Body of an enclosed shaker drive; it holds every axis, and the lower half adds only the motor's lower bearing. 400 a year, no casting tools. Coordinates in mm from the bed's centre: x across, y along, z up.
- Lower half: 138x262, sealed joint z22; M5 (±60,±121),(±62.5,-46),(±62.5,30); dowels Ø5 (-46,-122),(46,122).
- Bed: M6 heads on z28, (±34,±122).
- Rods Ø16: x±52.5, z47.5; bush 20x16, wiper 22x3 each end.
- Motor (0.4,-72.1): stator bore Ø28, z36–52, its winding heads Ø34 to 52, z32–56; rotor Ø72, z29–52; bearing Ø22, z50–57.
- Crank (-10,-13): sleeve Ø41, z28–57; flange Ø71 below; M5, radius 28.5, -40°,113°,175°,240°; 1.7 kN.
- Adjuster (9,42): disc Ø48 under z48.5, journal Ø23, clamp on z52.5, cap Ø36 on z61, its spigot Ø30; stop pin Ø5 (9,22.5); 2.9 kN.
- Crossbar 118x18, y88.7±11, z38–55.5; links to z41.5.
- Socket M20x1.5 (0,-131,36.5).
- Cover M3, z28: (-43,-62),(-43,-92),(55.5,-104.5),(57,-27),(47,19).
- Board 36x18 (42.8,4.3), z34: M3 (35.8,9.3),(43.8,9.3).
- Earth M4 (-34.4,-101.3), z36.5.
- Plate slides above z63.

Without casting tools, the body is milled from 6061-T6 plate and anodised dark blue, with the seats and the earth spot masked.

The rooms for motor, gearing and links open downward. One set-up therefore finishes the motor, crank, adjuster and dowel seats, and in this half the 60 mm between motor and crank doesn't depend on a second clamping.

A tube hangs from the roof inside the rotor. The stator fits round it, and the upper bearing sits in its root, so neither needs a separate bracket. The roof is 4 mm thick over the crossbar. At the adjuster it stays 12.5 mm thick, with a 4 mm web between disc and clamp to take the 2.9 kN.

Each rod line is a 17 mm tunnel, stepped to 20 for the bush and 22 for the wiper. The leads get their own channel round the motor, with a wall between them and the rotor. That wall is open only at the pocket x20 to 42, y-58 to -31, where the stator's leads come over the rotor's rim; silicone must bed them there, clear of the rotor. The top is 61 mm high, 2 mm below the sliding plate.

CAD program (build123d, mm):

```python
"""Upper housing."""

import math
from build123d import *

def polar(radius, angle, centre=(0, 0)):
    return (centre[0] + radius * math.cos(math.radians(angle)), centre[1] + radius * math.sin(math.radians(angle)))


def heading(a, b):
    return math.degrees(math.atan2(b[1] - a[1], b[0] - a[0]))


def corners(x, y):
    return [(-x, -y), (x, -y), (x, y), (-x, y)]


WIDTH, LENGTH, HEIGHT, SPLIT = 138, 262, 61, 22
LEAD_IN, SEAM = 0.5, 0.2  # chamfers: on outer edges, seats and the tube's end; at the split
CEILING = 28
ROOF = 57
CAVITY_X, CAVITY_Y, CAVITY_R, NOSE_R, POCKET_R = 62, 110, 8, 49.5, 6.5
BED_HOLES = corners(34, 122)
BED_HOLE_D, BED_BORE_D = 6.6, 11  # for ISO 4762 M6 x 40
BED_SEAT = 28
SIDE_SCREWS = [(x, y) for x in (-62.5, 62.5) for y in (-46, 30)]
CASE_SCREWS = corners(60, 121) + SIDE_SCREWS
CASE_BOSS_R = 9.5
CASE_THREAD = 11.5
DOWELS = [(-46, -122), (46, 122)]
DOWEL_D = 5
DOWEL_DEPTH = 9
ROD_X = 52.5
ROD_Z = 47.5
WIPER_D = 22
WIPER_L = 3
BUSH_D = 20
BUSH_L = 16
TUNNEL_D = 17
SOCKET_Z = 36.5
SOCKET_THREAD_D = 20
SOCKET_TAPPED = 13
MOTOR_BEARING = (8, 22, 7)
CRANK_BEARING = (15, 35, 14)
BIG_END_BEARING = (12, 32, 10)
HOUSING_FIT = 0.02
DOWEL_FIT = 0.02
GLUE_GAP = 0.05
MOTOR_SEAT_D, CRANK_SEAT_D, BIG_END_SEAT_D = (bearing[1] - HOUSING_FIT for bearing in (MOTOR_BEARING, CRANK_BEARING, BIG_END_BEARING))
MODULE = 1
PINION_TEETH = 20
GEAR_TEETH = 100
CRANK = (-10, -13)
MAGNET_R = 42.5
SLEEVE_D = 41
CARTRIDGE_SCREW_R = 28.5
CARTRIDGE_THREAD = 10
TAIL_ROOM = 1
CARTRIDGE_SCREW_ANGLES = (40, 193, 255, 320)  # from the motor's side, clear of the motor and of the big end
MOTOR = polar(MODULE * (PINION_TEETH + GEAR_TEETH) / 2, -80, CRANK)
STATOR_BORE = 28
STACK_Z = 36
STACK_L = 16
HIGH_BEARING_Z = 50
MOTOR_RELIEF_D = 17
MOTOR_ROOM_D, TUBE_Z, TUBE_BORE, TUBE_FOOT_D = 73.5, 33.5, 23.5, 32
STATOR_CLIP = (26.8, 2)
STATOR_GROOVE_W = 1.3
STACK_TOP = STACK_Z + STACK_L
TUBE_D = STATOR_BORE - GLUE_GAP
ROCKER_TOP = 28
PUSH_ROD_T = 12
PIN_FLANGE_T = 1
PUSH_ROD_Z = ROCKER_TOP + PIN_FLANGE_T
ADJUSTER = (9, 42)
FAST_ANGLE = 120
SETTING_RANGE = 60
JOURNAL_D = 23
STOP_R = 19.5
STOP_FLOOR = 55.5
PAD_Z, PAD_R, WELL_D, WELL_Z, WELL_LEAD_IN, WELL_LEAD_ANGLE = 48.5, 25, 30, 52.5, 1, 30
PRY_W, PRY_FROM, PRY_TO, PRY_DEPTH, PRY_R = 10, 16, 25, 2, 2.2  # behind the dome
ARM_POCKET_Y, YOKE_POCKET_Y, ROCKER_POCKET = 46, 67.5, (-30, 43, 17)  # left, right and front walls
LINK_ROOF = PUSH_ROD_Z + PUSH_ROD_T + 1
CHANNEL_R, CHANNEL_W, CHANNEL_ARC, SOCKET_ARC = 43.5, 9, (-140, -40), (-108, -58)  # round the motor
BAY_Z, BAY_R, SOCKET_SLOT_Z, LEAD_POCKET = 36.5, 3.2, 47, (20, 42, -58, -31)
BAY = [(26, -108.5), (42, -108.5), (60.5, -92), (60.5, -60), (51, -50), (51, -22), (58.5, -14), (58.5, -1), (40, -1), (40, -38), (26, -38)]
BOARD_L = 36
BOARD_W = 18
BOARD_Z = 34
BOARD_HOLES = [(-7, -5), (1, -5)]
M3_THREAD = 6
M4_THREAD = 9.5
HALL = polar(MAGNET_R, 24, CRANK)
HALL_AT = (-14, 0)
BOARD = (HALL[0] - HALL_AT[0], HALL[1] + HALL_AT[1])
BOARD_SCREWS = [(BOARD[0] + x, BOARD[1] - y) for x, y in BOARD_HOLES]
EARTH = polar(45.5, CHANNEL_ARC[0], MOTOR)
EARTH_ROOM_D = 13
COVER_SCREWS = [(-43, -62), (-43, -92), (55.5, -104.5), (57, -27), (47, 19)]
STOP_PIN = polar(STOP_R, FAST_ANGLE + 180 - SETTING_RANGE / 2, ADJUSTER)
CARTRIDGE_ANGLE = heading(CRANK, MOTOR)
CARTRIDGE_SCREWS = [polar(CARTRIDGE_SCREW_R, CARTRIDGE_ANGLE + angle, CRANK) for angle in CARTRIDGE_SCREW_ANGLES]
PITCH = {3: 0.5, 4: 0.7, 5: 0.8, 6: 1}  # ISO metric coarse
ON_BASE = (Align.CENTER, Align.CENTER, Align.MIN)
NEAR_END = Plane.XZ.offset(LENGTH / 2)
FAR_END = Plane(origin=(0, LENGTH / 2, 0), x_dir=(-1, 0, 0), z_dir=(0, 1, 0))


def cylinder(d, z0, z1, at=((0, 0),), on=Plane.XY, mode=Mode.ADD):
    """Round bosses between two heights over a plane."""
    with Locations(on.offset(min(z0, z1))), Locations(*at):
        Cylinder(d / 2, abs(z1 - z0), align=ON_BASE, mode=mode)


def bore(d, z0, z1, at=((0, 0),), on=Plane.XY):
    cylinder(d, z0, z1, at, on, Mode.SUBTRACT)


def pilot_depth(size, thread):
    """How deep the tap drill goes for that length of thread."""
    return thread + 3 * PITCH[size]


def tapped(size, z, thread, at=((0, 0),), on=Plane.XY):
    """Blind metric holes from height z; a negative length of thread runs downward."""
    bore(size, z, z + thread, at, on)
    bore(size - PITCH[size], z, z + math.copysign(pilot_depth(size, abs(thread)), thread), at, on)


def groove(root_d, z0, z1, at=(0, 0), reach=2.5):
    """A groove round an upright tube."""
    with BuildSketch(Plane.XZ.offset(-at[1])) as section:
        with Locations((at[0] + root_d / 2, min(z0, z1))):
            Rectangle(reach, abs(z1 - z0), align=Align.MIN)
    revolve(section.sketch, Axis((*at, 0), (0, 0, 1)), mode=Mode.SUBTRACT)


def rims(builder, d, height, axis=Axis.Z):
    """The round edges of that diameter at that height."""
    found = builder.edges().filter_by(GeomType.CIRCLE).filter_by(lambda edge: abs(2 * edge.radius - d) < 1e-3)
    return found.filter_by_position(axis, height - 1e-3, height + 1e-3)


def span(x0, x1, y0, y1, radius=0, mode=Mode.ADD):
    """A rectangle between its four sides."""
    with Locations((x0, y0)):
        if radius:
            RectangleRounded(x1 - x0, y1 - y0, radius, align=Align.MIN, mode=mode)
        else:
            Rectangle(x1 - x0, y1 - y0, align=Align.MIN, mode=mode)


def sharp_corners(builder):
    """The vertices of a sketch at which its edges aren't tangent."""
    edges = builder.edges()
    def kinked(vertex):
        ways = [edge % end for edge in edges for end in (0, 1) if (edge @ end - Vector(vertex)).length < 1e-4]
        return len(ways) == 2 and ways[0].cross(ways[1]).length > 1e-3
    return builder.vertices().filter_by(kinked)


def at_height(z, sketch):
    return Plane.XY.offset(z) * sketch


def housing_outline():
    with BuildSketch() as outline:
        Rectangle(WIDTH, LENGTH)
        chamfer(outline.vertices(), LEAD_IN)
    return outline.sketch


def cavity_outline(grow=0):
    """The room inside both halves, which passes inside the side screws and round the motor; grown, the line of the seal."""
    with BuildSketch() as outline:
        RectangleRounded(2 * (CAVITY_X + grow), 2 * (CAVITY_Y + grow), CAVITY_R + grow)
        with Locations(*SIDE_SCREWS):
            Circle(CASE_BOSS_R - grow, mode=Mode.SUBTRACT)
        fillet(sharp_corners(outline), CAVITY_R + grow)
        with Locations(MOTOR):
            Circle(NOSE_R + grow)
        fillet(sharp_corners(outline), CAVITY_R - grow)
    return outline.sketch


def linkage_pocket():
    left, right, front = ROCKER_POCKET
    with BuildSketch() as outline:
        span(-CAVITY_X, CAVITY_X, ARM_POCKET_Y, CAVITY_Y, CAVITY_R)
        span(left, right, front, CAVITY_Y - CAVITY_R, 2 * CAVITY_R)
        fillet(sharp_corners(outline), POCKET_R)
    return outline.sketch


def yoke_pocket():
    """With a bay for each rod. Between the bays the roof stays thick, for the adjuster."""
    with BuildSketch() as outline:
        span(-CAVITY_X, CAVITY_X, ARM_POCKET_Y, CAVITY_Y)
        span(CAVITY_X - 2 * ROD_X, 2 * ROD_X - CAVITY_X, ARM_POCKET_Y, YOKE_POCKET_Y, mode=Mode.SUBTRACT)
        fillet(outline.vertices(), CAVITY_R)
    return outline.sketch


def disc_pocket():
    """Round the adjuster's disc, and open to the yoke's pocket."""
    with BuildSketch() as outline:
        with Locations(ADJUSTER):
            Circle(PAD_R)
            span(-PAD_R / 2, PAD_R / 2, 0, YOKE_POCKET_Y - ADJUSTER[1] + 2 * POCKET_R, POCKET_R)
    return outline.sketch


def cable_channel(arc):
    with BuildSketch() as outline:
        with BuildLine(mode=Mode.PRIVATE) as middle:
            CenterArc(MOTOR, CHANNEL_R, arc[0], arc[1] - arc[0])
        SlotArc(middle.edges()[0], CHANNEL_W)
    return outline.sketch


def bay_pocket():
    """From the earth screw past the receptacle and the motor's plug to the board. A wall keeps the leads off the flywheel."""
    with BuildSketch() as outline:
        Polygon(*BAY, align=None)
        with Locations(MOTOR):
            Circle(CHANNEL_R - CHANNEL_W / 2, mode=Mode.SUBTRACT)
        add(cable_channel(CHANNEL_ARC))
        with Locations(EARTH):
            Circle(EARTH_ROOM_D / 2)
        fillet(sharp_corners(outline), BAY_R)
    return outline.sketch


def lead_pocket():
    with BuildSketch() as outline:
        span(*LEAD_POCKET, POCKET_R)
    return outline.sketch


def pry_pocket():
    with BuildSketch() as outline:
        with Locations(ADJUSTER):
            span(-PRY_W / 2, PRY_W / 2, PRY_FROM, PRY_TO, PRY_R)
    return outline.sketch


def board_pocket():
    with BuildSketch() as outline:
        with Locations(BOARD):
            RectangleRounded(BOARD_L + 2, BOARD_W + 2, 4.5)
    return outline.sketch


with BuildPart() as housing:
    extrude(at_height(SPLIT, housing_outline()), HEIGHT - SPLIT)
    chamfer(housing.edges().group_by(Axis.Z)[0], SEAM)
    chamfer(housing.edges().group_by(Axis.Z)[-1], LEAD_IN)
    # Room for gear, linkage, adjuster and yoke
    for outline, top in ((cavity_outline(), CEILING), (linkage_pocket(), LINK_ROOF), (disc_pocket(), PAD_Z), (yoke_pocket(), ROOF)):
        extrude(at_height(SPLIT, outline), top - SPLIT, mode=Mode.SUBTRACT)
    # Motor room, and in it the tube that carries the stator and the upper 608 bearing
    bore(MOTOR_ROOM_D, CEILING, ROOF, [MOTOR])
    cylinder(TUBE_FOOT_D, STACK_TOP, ROOF, [MOTOR])
    cylinder(TUBE_D, TUBE_Z, STACK_TOP, [MOTOR])
    groove(STATOR_CLIP[0], STACK_Z - STATOR_GROOVE_W, STACK_Z, MOTOR)
    bore(TUBE_BORE, TUBE_Z, HIGH_BEARING_Z, [MOTOR])
    bore(MOTOR_SEAT_D, HIGH_BEARING_Z, ROOF, [MOTOR])
    bore(MOTOR_RELIEF_D, ROOF, ROOF + 1, [MOTOR])
    # Room for the leads and the sensor board
    for outline, top in ((bay_pocket(), BAY_Z), (cable_channel(SOCKET_ARC), SOCKET_SLOT_Z), (lead_pocket(), ROOF), (board_pocket(), BOARD_Z)):
        extrude(at_height(CEILING, outline), top - CEILING, mode=Mode.SUBTRACT)
    # H7 pilot for the cartridge, deep enough for the tail bearing to float
    bore(SLEEVE_D, CEILING, ROOF + TAIL_ROOM, [CRANK])
    # Adjuster's bore and stop pin, the dome's well, and a pocket from which a screwdriver lifts the dome
    bore(JOURNAL_D, PAD_Z, WELL_Z, [ADJUSTER])
    bore(DOWEL_D - DOWEL_FIT, PAD_Z, STOP_FLOOR, [STOP_PIN])
    bore(WELL_D, WELL_Z, HEIGHT, [ADJUSTER])
    with Locations((*ADJUSTER, HEIGHT - WELL_LEAD_IN)):
        Cone(WELL_D / 2, WELL_D / 2 + WELL_LEAD_IN * math.tan(math.radians(WELL_LEAD_ANGLE)), WELL_LEAD_IN, align=ON_BASE, mode=Mode.SUBTRACT)
    extrude(at_height(HEIGHT - PRY_DEPTH, pry_pocket()), PRY_DEPTH, mode=Mode.SUBTRACT)
    # Screws and dowels
    bore(BED_HOLE_D, SPLIT, HEIGHT, BED_HOLES)
    bore(BED_BORE_D, BED_SEAT, HEIGHT, BED_HOLES)
    bore(DOWEL_D - DOWEL_FIT, SPLIT, SPLIT + DOWEL_DEPTH, DOWELS)
    tapped(5, SPLIT, CASE_THREAD, CASE_SCREWS)
    tapped(5, CEILING, CARTRIDGE_THREAD, CARTRIDGE_SCREWS)
    tapped(4, BAY_Z, M4_THREAD, [EARTH])
    tapped(3, CEILING, M3_THREAD, COVER_SCREWS)
    tapped(3, BOARD_Z, M3_THREAD, BOARD_SCREWS)
    # Guide lines, with seats for wipers and bushes
    rods = [(-ROD_X, ROD_Z), (ROD_X, ROD_Z)]
    bore(TUNNEL_D, 0, -LENGTH, rods, NEAR_END)
    for end in (NEAR_END, FAR_END):
        bore(BUSH_D, 0, -WIPER_L - BUSH_L, rods, end)
        bore(WIPER_D, 0, -WIPER_L, rods, end)
    # M20 x 1.5 for the receptacle
    bore(SOCKET_THREAD_D, 0, -SOCKET_TAPPED, [(0, SOCKET_Z)], NEAR_END)
    # Lead-ins
    mouths = [(TUBE_D, TUBE_Z), (MOTOR_SEAT_D, HIGH_BEARING_Z), (SLEEVE_D, CEILING), (JOURNAL_D, PAD_Z), (DOWEL_D - DOWEL_FIT, SPLIT), (DOWEL_D - DOWEL_FIT, PAD_Z)]
    chamfer([edge for d, z in mouths for edge in rims(housing, d, z)], LEAD_IN)
    mouths = [(WIPER_D, LENGTH / 2), (BUSH_D, LENGTH / 2 - WIPER_L)]
    chamfer([edge for d, y in mouths for end in (-1, 1) for edge in rims(housing, d, end * y, Axis.Y)], LEAD_IN)

result = housing.part
```
